The last gear of a linear actuator turns its lead screw at about 316 rpm with up to 0.57 N m, in grease. Heights start at the upper face of the screw's bearing, whose inner ring is 10.2 mm across outside. The screw's journal is 6 mm in diameter, with a 2 x 2 x 6 mm key from 1 to 7 mm that stands 0.8 mm proud, and an M5 thread from 7.5 mm for a nut that clamps gear and bearings. The driving pinion has 12 teeth, module 0.8 and a shift of +0.3, is 18 mm away and fills 2.15 to 8.5 mm. The case floor round the bearing is at 2.0 mm, another wheel passes at 8.5 mm, and a cable duct's wall is 14.2 mm from the axis. Yearly need: 60.

At 18 mm and module 0.8 the gear gets 33 teeth, with a shift of −0.3. Its 27.5 mm tip diameter clears the duct by 0.4 mm. The teeth are 5.5 mm wide, from 2.5 to 8.0 mm, half a millimetre from the floor and from the wheel above.

Below them a 9.5 mm hub reaches down to the bearing. It is smaller than the inner ring, so the nut's clamping force passes through that ring and nothing rubs on the outer one.

The key decides the material: 0.57 N m at 3.4 mm is 167 N on 0.8 × 6 mm of flank, or 35 MPa, and the hub has only about 0.6 mm of wall outside the keyway's corners. Steel C45 suits both. The keyway is broached right through, 2.04 mm wide and 0.2 mm deeper than the key.

CAD program (FreeCAD, mm):

```python
"""Output gear. The bearing's upper face, from which the brief counts heights, is at z = 2.5."""

import math
import FreeCAD as App
import Part
from FreeCAD import Vector

FLOOR_Z = 4.5
JOURNAL_D = 6
RETAINER_T = 2
RETAINER_Z = FLOOR_Z - RETAINER_T
THIRD = (0.8, 12, 33)
SHIFT, BACKLASH = 0.3, 0.04
LOW_Z = 5
LOW_TOP = 10.5
KEY_W = 2
OUTPUT_HUB_D = 9.5


def polar(r, degrees):
    return Vector(r * math.cos(math.radians(degrees)), r * math.sin(math.radians(degrees)), 0)


def disc(d, z0, z1):
    """Upright cylinder from z0 to z1."""
    return Part.makeCylinder(d / 2, z1 - z0, Vector(0, 0, z0))


def layer(face, z0, z1):
    return face.translated(Vector(0, 0, z0)).extrude(Vector(0, 0, z1 - z0))


def tip_radius(module, teeth, shift):
    return module * (teeth / 2 + 1 + shift)


def toothed(module, teeth, shift):
    """Involute teeth of 20 degrees, one of them on +x."""
    alpha = math.radians(20)
    pitch, tip = module * teeth / 2, tip_radius(module, teeth, shift)
    base, root = pitch * math.cos(alpha), tip - 2.25 * module
    thick = module * (math.pi / 2 + 2 * shift * math.tan(alpha)) - BACKLASH

    def half(r):
        roll = math.acos(min(base / r, 1))
        return math.degrees(thick / (2 * pitch) + math.tan(alpha) - alpha - math.tan(roll) + roll)

    start, step = max(base, root), 360 / teeth
    flank = (start, (start + tip) / 2, tip)
    edges = []

    def line(a, b):
        edges.append(Part.LineSegment(a, b).toShape())

    for k in range(teeth):
        rising = [polar(r, k * step - half(r)) for r in flank]
        falling = [polar(r, k * step + half(r)) for r in reversed(flank)]
        foot_in = polar(root, k * step - half(start))
        foot_out = polar(root, k * step + half(start))
        if start > root:
            line(foot_in, rising[0])
        edges.append(Part.Arc(*rising).toShape())
        line(rising[-1], falling[0])
        edges.append(Part.Arc(*falling).toShape())
        if start > root:
            line(falling[-1], foot_out)
        line(foot_out, polar(root, (k + 1) * step - half(start)))
    return Part.Face(Part.Wire(edges))


def wheel(stage):
    return stage[0], stage[2], -SHIFT


KEYWAY_TO, HUB_KEYWAY_W = JOURNAL_D / 2 + 1, KEY_W + 0.04

gear = layer(toothed(*wheel(THIRD)), LOW_Z, LOW_TOP)
gear = gear.fuse(disc(OUTPUT_HUB_D, RETAINER_Z, LOW_Z)).removeSplitter()
gear = gear.cut(disc(JOURNAL_D, RETAINER_Z, LOW_TOP))
# DIN 6885 keyway
keyway = Part.makeBox(KEYWAY_TO, HUB_KEYWAY_W, LOW_TOP - RETAINER_Z,
                      Vector(0, -HUB_KEYWAY_W / 2, RETAINER_Z))
gear = gear.cut(keyway).removeSplitter()

result = gear
Part.show(result)
```
